A servo motor stands above a vertical ball screw that feeds a grinding spindle. Something must hold it in line with the screw and leave space for the coupling between them.

Heights are above the steel plate that carries the screw's bearing:

- Plate: three M8 threads on a circle of 146, one of them toward the rear. Other screw heads limit the foot to a radius of 100.
- Bearing flange: 99.4 across its rounded corners, 27 high, concentric with the screw.
- Motor: face at 126, pilot 70 x 3, M6 screws on a circle of 90, flange 80 square.
- Coupling: 49 across. Its clamp hubs lie at 54 to 76 and 91 to 113. A key must reach both from the front.
- Load: peak motor torque 7.2 N m and 2.9 kg of motor. The bearing takes the screw's thrust.
- Dry, 20 to 25 °C.
- 60 pieces a year.

Alignment decides this part: the motor's axis must meet the screw's. The stool takes its centre from the bearing's own flange, with a bore of 99.5 over 99.4, and holds the motor's pilot in a bore of 70. Both are turned in one chucking, so they share an axis.

The load is small. The motor's 7.2 N m put only 7.2 / 0.073 = 99 N on the three foot screws together. Aluminium 6061 is enough, cuts quickly and is anodised.

The barrel is 124 outside, which leaves a wall of 12.25. The foot is 164 across and 12 thick, with room for the screw heads beside the barrel. The top is 16 thick, so the motor's M6 screws get deep threads.

A window 48 wide, from 52 to 113 high, is milled in the front. It uncovers both hubs whole. If it ended at 104, it would show only 13 of the upper one's 22. A clamp screw in the middle of the upper hub lies at 102, 2 below such an edge, where even a 4 mm key needs 2.3; one nearer the motor would be hidden. A straight key then couldn't clamp the upper hub once the motor is in place. As the window cuts 3 into the top, it is milled in to 25 from the axis, through the edge of the 70 bore. That leaves 13 of the top above it and, as its corners are rounded with 8, 6.6 beside it to the motor's M6 threads.

The part in CadQuery (millimetres):

```python
"""Motor stool."""

import cadquery as cq

CLEAR = {3: 3.4, 4: 4.5, 5: 5.5, 6: 6.6, 8: 9, 10: 11, 12: 13.5, 16: 17.5}

SERVO_CIRCLE, SERVO_SCREW, SERVO_SPIGOT = 90, 6, 70

COLUMN_TOP = 850
GROUND_PLATE = 31  # from flat stock of 31.75
STOOL, STOOL_WINDOW = (COLUMN_TOP + GROUND_PLATE, 1007), (24, (52, 113))

top, inside = STOOL[1] - STOOL[0], 99.5  # centred on the flange of the screw's bearing

body = (
    cq.Workplane("XZ")
    .moveTo(inside / 2, 1)
    .lineTo(inside / 2 + 1, 0)
    .lineTo(82, 0)
    .lineTo(82, 11)
    .lineTo(81, 12)
    .lineTo(64, 12)
    .tangentArcPoint((-2, 2))
    .lineTo(62, top - 1)
    .lineTo(61, top)
    .lineTo(SERVO_SPIGOT / 2 + 0.5, top)
    .lineTo(SERVO_SPIGOT / 2, top - 0.5)
    .lineTo(SERVO_SPIGOT / 2, top - 16)
    .lineTo(inside / 2 - 2, top - 16)
    .tangentArcPoint((2, -2))
    .close()
    .revolve(360, (0, 0, 0), (0, 1, 0))
)

# for the key to the coupling's screws; it opens the edge of the motor's bore, to uncover the upper hub
window = (
    cq.Workplane("XY")
    .box(2 * STOOL_WINDOW[0], 45, STOOL_WINDOW[1][1] - STOOL_WINDOW[1][0])
    .edges("|Y")
    .fillet(8)
    .translate((0, -47.5, sum(STOOL_WINDOW[1]) / 2))
)

result = (
    body.cut(window)
    .faces(">Z")
    .workplane(origin=(0, 0, 0))
    .polarArray(146 / 2, 90, 360, 3)
    .hole(CLEAR[8])
    .faces(">Z")
    .workplane(origin=(0, 0, 0))
    .polarArray(SERVO_CIRCLE / 2, 45, 360, 4)
    .hole(SERVO_SCREW)
)
```
